The hollow base of a table-top robot is open at the front, and this part closes it against dust and splashing coolant; a fitter takes it off to reach the earth wiring inside. Heights count from the table. The opening is 94 mm wide and runs from 23 to 166 mm. The base's end face around it is 196 mm high, 134 mm wide near the foot and 128 mm wide from 74 mm up, with its top corners cut back by 6 mm from 185 mm up. It has four M4 threads, 56.5 mm either side of the middle, at heights of 22 and 157 mm. Between lies a 3 mm cellular gasket, squeezed to 2 mm on spacers around the screws. The part must be earthed through its screws. 500 are needed a year.

The job is to press a soft gasket evenly between screws that stand 135 mm apart, so bending stiffness decides. I take 6 mm aluminium 6061; at half that thickness the edge would bow eight times as much.

The piece is flat and has only through holes, so a laser cuts it complete, without a tool. Its outline follows the base's end but stays 0.5 mm under the top, and its lower edge stands 3 mm off the table, clear of standing liquid. The two bottom corners are rounded to 2 mm.

Four 4.5 mm holes give the M4 screws some play. The plate is anodised, which insulates, so the screw seats are left bare to carry the earth.

CAD program (CadQuery, mm):

```python
"""Front plate, lying flat on its gasket side (Z = 0); heights above the table run along Y."""

import cadquery as cq

BASE_H = 196
CLEAR = {3: 3.4, 4: 4.5, 5: 5.5, 8: 9}
BASE_HALF = 64
BASE_SKIRT = 67
BASE_SIDE = [(BASE_SKIRT, 51), (BASE_SKIRT + 1, 52), (BASE_SKIRT + 1, 57), (BASE_HALF, 74), (BASE_HALF, BASE_H - 11), (BASE_HALF - 6, BASE_H)]
END_T, END_LOW = 6, 3
END_BOLTS = [(y, z) for y in (-56.5, 56.5) for z in (22, 157)]
END_SIDE = [(BASE_SKIRT, END_LOW), (BASE_SKIRT, 57), *BASE_SIDE[3:5], (BASE_HALF - 5.7, BASE_H - 0.5)]


def both_sides(side):
    return [*side, *[(-y, z) for y, z in reversed(side)]]


plate = (
    cq.Workplane("XY")
    .polyline(both_sides(END_SIDE))
    .close()
    .extrude(END_T)
    .edges("|Z")
    .edges("<Y")
    .fillet(2)
    .faces(">Z")
    .workplane(origin=(0, 0, 0))
    .pushPoints(END_BOLTS)
    .hole(CLEAR[4])
)

result = plate
```
